A cross shaft brings the drive out through both sides of a toy's ABS gearbox, 100,000 a year. Measured from the middle plane, its bearings are plain 4.2 mm bores from 14.5 to 20 mm on each side. Inside, a nylon gear 3.2 mm long, with a 4.3 mm hexagon bore, has its inner face at 11 mm on the left and is slid on from that end. Outside, a 9-tooth pinion with a bore for a 3.4 mm hexagon starts at 20.6 mm on each side and can take 4.6 mm of shaft. Both pinions drive 12-tooth gears fixed to one common axle, and children pull them off and put them back, so they must always return in step. At motor stall the shaft carries 18 mN m, possibly all at one end.

Acetal runs well in ABS bores and moulds to shape in one shot, hexagons included. The journals are 4 mm, for 0.2 mm of play.

Nine teeth repeat every 40 degrees but a hexagon every 60, so a plain hexagon could put the two pinions out of step. One corner of each end is cut off by 0.7 mm, on the same side. The pinion's bore has that corner filled to match, in line with a tooth so that one pinion serves both ends, and it then fits at one angle only. A 2.9 mm circle still fits inside that section: 18 / 4.8 mm³ is about 4 MPa.

The gear's seat is a 4.3 mm hexagon from 11 to 14.2 mm, which the gear can reach over the 4 mm journal. A 5.6 mm collar stops it there. A second collar on the right, also ending at 14.2 mm, leaves 0.3 mm of float at each bearing. The 3.4 mm hexagons measure 3.9 mm over their corners, so they pass through the bores.

The model, in CadQuery:

```python
"""Output shaft."""

from math import cos, radians, sin, sqrt
import cadquery as cq


def polar(length, angle, start=(0, 0)):
    return (start[0] + length * cos(radians(angle)), start[1] + length * sin(radians(angle)))


WALL = 1.2
LEAD_IN = 0.3
HEX, BIG_HEX = 3.4, 4.3  # across flats
KEY = 0.7  # cut off one corner of a hexagon that goes in one way only
SHAFT = 4
OUTPUT_X = 11
GEAR_END = 14.2
END_FLOAT = 0.3
COLLAR_D = 5.6
HALF = 20
AXLE_COLLAR = 0.3
OUTER_GEAR_X = HALF + AXLE_COLLAR + END_FLOAT
OUTPUT_END = 25


def hexagon(flats, key=0):
    """With a corner on +x, from which key is cut off."""
    corners = [polar(flats / sqrt(3), 60 * k) for k in range(6)]
    return [polar(2 * key, way, corners[0]) for way in (-120, 120)] + corners[1:] if key else corners


def hex_peg(flats, z0, z1, key=0):
    return (
        cq.Workplane("XY", origin=(0, 0, z0))
        .polyline(hexagon(flats, key))
        .close()
        .extrude(z1 - z0)
        .faces(">Z")
        .chamfer(LEAD_IN)
    )


shaft = cq.Workplane("XY").circle(SHAFT / 2).extrude(OUTER_GEAR_X, both=True)

end_peg = hex_peg(HEX, OUTER_GEAR_X, OUTPUT_END, key=KEY)
shaft = shaft.union(end_peg).union(end_peg.mirror("XY"))

shaft = shaft.union(hex_peg(BIG_HEX, OUTPUT_X, GEAR_END))

for z in (OUTPUT_X - WALL, -GEAR_END):
    shaft = shaft.union(cq.Workplane("XY", origin=(0, 0, z)).circle(COLLAR_D / 2).extrude(WALL))

result = shaft
```
